A camera has to look forward from 1,717 mm above the floor, from a post on the robot's left side. You design the post.

Heights are from the floor. The robot's bracket backs the post from 477 to 611 mm and holds it with four M6 screws from the robot's side, at 484, 524, 564 and 604. At the top a plastic head slips over the post and will be made to suit it. The head puts the camera 16 mm below the post's end and needs two M4 threads, 46 and 52 mm below that end, one facing forward and one away from the robot. Camera and head are light. A 4 mm USB cable must run up the post, protected and replaceable.

People will grab it: allow 50 N at the camera. One per robot, 100 a year.

A slotted aluminium profile solves fixing and cable together, and it is bought by the length: saw it, tap two holes, anodise. A plain tube could carry the cable inside, but it would need drilled fixings, and a new cable would have to be pulled through past their screws.

The section is 30 × 30 mm in 6063-T6 with an 8 mm slot in each face. The slot towards the robot takes four M6 slot nuts, which also let the height be trimmed. Another slot takes the 4 mm cable behind a snap-in strip, so a broken cable is changed without dismantling the post.

It runs from 477 to 1,733 mm, a length of 1,256 mm. A 50 N pull at the camera acts 1,106 mm above the bracket: 55 Nm. On a section modulus of about 2.5 cm³ that is 22 MPa, and the top bends about 8.5 mm, then springs back.

The two M4 threads go through the slot floors into the core, at different heights so that their screws do not meet. The holes run on through the far floors into the opposite slots, the forward one into the rear slot, which is the only one free for the cable. So the far holes must be deburred, and the screws must end in the core: the far slot begins 12 mm past the floor that they enter.

The model, in CadQuery:

```python
"""Mast. The origin is on its axis at the upper end, 1,733 mm above the floor; z points up, -x forward and -y away from the robot."""

import cadquery as cq

MAST = 30
MAST_Z = 477
MAST_TOP = 1733
MAST_BORE = 6.8
T_SLOT = [(4.1, 15.5), (4.1, 12.8), (8.25, 12.8), (8.25, 10.2), (4.2, 6)]  # 8 mm slot of a 30 x 30 profile
HEAD_KEYS = (46, 52)


def mast_outline():
    side = [(MAST / 2, MAST / 2 - 1.5), (MAST / 2 - 0.4, MAST / 2 - 0.4), (MAST / 2 - 1.5, MAST / 2), (T_SLOT[0][0], MAST / 2), *T_SLOT[1:]]
    side += [(-x, y) for x, y in reversed(side[3:])]
    points = []
    for _ in range(4):
        points += side
        side = [(-y, x) for x, y in side]
    return points


mast = (
    cq.Workplane("XY", origin=(0, 0, MAST_Z - MAST_TOP))
    .polyline(mast_outline())
    .close()
    .extrude(MAST_TOP - MAST_Z)
    .faces(">Z")
    .workplane()
    .hole(MAST_BORE)
)

HEAD_SCREWS = [
    cq.Workplane("YZ", origin=(-10.1, 0, -HEAD_KEYS[0])).circle(4 / 2).extrude(18),
    cq.Workplane("XZ", origin=(0, -10.1, -HEAD_KEYS[1])).circle(4 / 2).extrude(-18),
]
for screw in HEAD_SCREWS:
    mast = mast.cut(screw)

result = mast
```
